- Joins a running robot's trunk to the wall that carries its hips. 30 a year.
- Datum: midway between the hips; x back, y right, z up.
- Above: two trunk plates, y ±102 to ±110, stand at z 214, with M5 threads at x −4, 20, 44, 67 and 80.
- Below, at the back: the wall's flange, top at z 204, x 58 to 88 (to 106 beyond y ±37.5), y up to ±172, with M6 threads at x 64 and 80, y ±54, ±146 and ±162.
- Each hip passes up to 363 N m of pitching moment through that flange.
- Under the plate two drives, at y ±110 and x ±52, rise to z 203 as the hips roll.
- On top: a motion sensor with M3 screws at x ±18, y 0; M3 cable saddles at x 56, y ±38.
- Room: x −75 to 95, y ±190.

The moment enters at the back, so the metal goes there: a ledge 10 mm thick over the wall's flange. Levering on the flange's front edge, the far row of three M6 screws takes 363,000 × 22/(3 × (22² + 6²)) = 5.1 kN each.

Forward of x 52 the skin thins to 6 mm. Its underside at z 208 clears the rolling drives by 5 mm. Pockets on both sides of the trunk plates go down to 3 mm; the strip under those plates keeps its 6.

A 3 mm skirt down to z 186 and a 12 mm rib along the middle stiffen the skin. The rib also gives depth for the sensor's threads.

It is milled from 7075 plate. The M6 heads are sunk in the top. The four rear M5 heads are sunk in the underside, because the flange lies against it.

CAD program (CadQuery, mm):

```python
"""Pelvis plate."""

import cadquery as cq

SIDES = (-1, 1)
CLEARANCE = {2: 2.4, 2.5: 2.9, 3: 3.4, 4: 4.5, 5: 5.5, 6: 6.6, 8: 9}  # ISO 273, medium
SUNK_HEAD = 2.24
TIE_THREAD = 6.2
DEEP_CORNER = 10.5
PELVIS_TOP, PELVIS_SKIN, PELVIS_SKIRT = 214, 6, 186
PELVIS_X, PELVIS_Y, PELVIS_RIM = (-62, 88), 172, 3
PELVIS_POCKETS = [[(-53, 12), (34, 12), (34, 92), (-53, 92)], [(-50, 120), (34, 120), (34, 162), (-32, 162)]]  # beside the cage
WALL_TOP = 204
WALL_FLANGE, RIB = (58, 10), 12  # flange: front edge, thickness
WALL_ROWS, WALL_SCREW_Y = (64, 80), (54, 146, 162)  # two rows take the hips' pitching moment
WALL_SCREWS = [(x, s * y) for x in WALL_ROWS for y in WALL_SCREW_Y for s in SIDES]
CAGE_Y = (102, 110)
CAGE_SCREWS = (-4, 20, 44)
LEDGE_SCREWS = (67, 80)
PELVIS_TIE = (56, 38)
IMU_X = 0
IMU_HOLES = 36


def level(z):
    return cq.Workplane("XY", origin=(0, 0, z))


def block(x, y, z):
    """A box between pairs of limits."""
    size = [b - a for a, b in (x, y, z)]
    return cq.Workplane("XY").box(*size, centered=False).translate((x[0], y[0], z[0]))


def under_cage(places):
    return [(x, s * sum(CAGE_Y) / 2) for x in places for s in SIDES]


front, back = PELVIS_X
rim = PELVIS_Y - PELVIS_RIM
ledge = WALL_FLANGE[0] - 6

plate = (
    block((front, back), (-PELVIS_Y, PELVIS_Y), (PELVIS_SKIRT, PELVIS_TOP))
    .edges("|Z and <X").fillet(45)
    .edges("|Z and >X").fillet(3)
    .faces(">Z").edges().fillet(2)
)

# room for the yaw drives to roll
room = (
    block((front + PELVIS_RIM, back + 1), (RIB / 2, rim), (PELVIS_SKIRT, WALL_TOP))
    .edges("|Z and <X and >Y").fillet(45 - PELVIS_RIM)
    .edges("|Z and <X and <Y").fillet(DEEP_CORNER)
)
flange = block((WALL_FLANGE[0] - 0.5, back + 10), (-PELVIS_Y - 10, PELVIS_Y + 10), (PELVIS_SKIRT, WALL_TOP))
plate = plate.cut(room).cut(room.mirror("XZ")).cut(flange)

recess = (
    block((front + PELVIS_RIM, ledge), (RIB / 2, rim), (WALL_TOP, PELVIS_TOP - PELVIS_SKIN))
    .edges("|Z and <X and >Y").fillet(45 - PELVIS_RIM)
    .edges("|Z and (>X or <Y)").fillet(DEEP_CORNER)
)
plate = plate.cut(recess).cut(recess.mirror("XZ"))

for corners in PELVIS_POCKETS:
    pocket = (
        level(WALL_TOP)
        .polyline(corners).close()
        .extrude(PELVIS_TOP - PELVIS_RIM - WALL_TOP)
        .edges("|Z").fillet(DEEP_CORNER)
    )
    plate = plate.cut(pocket).cut(pocket.mirror("XZ"))

# screws from below
plate = (
    plate.copyWorkplane(cq.Workplane(cq.Plane((0, 0, WALL_TOP), (1, 0, 0), (0, 0, -1))))
    .pushPoints(under_cage(LEDGE_SCREWS))
    .cskHole(CLEARANCE[5], 5 * SUNK_HEAD, 90, PELVIS_TOP - WALL_TOP)
)

# screws and threads from above
plate = (
    plate.copyWorkplane(level(PELVIS_TOP))
    .pushPoints(under_cage(CAGE_SCREWS))
    .hole(CLEARANCE[5], PELVIS_TOP - WALL_TOP)
    .pushPoints(WALL_SCREWS)
    .cskHole(CLEARANCE[6], 6 * SUNK_HEAD, 90, PELVIS_TOP - WALL_TOP)
    .pushPoints([(IMU_X + s * IMU_HOLES / 2, 0) for s in SIDES])
    .hole(3, 8)
    .pushPoints([(PELVIS_TIE[0], s * PELVIS_TIE[1]) for s in SIDES])
    .hole(3, TIE_THREAD)
)

result = plate
```
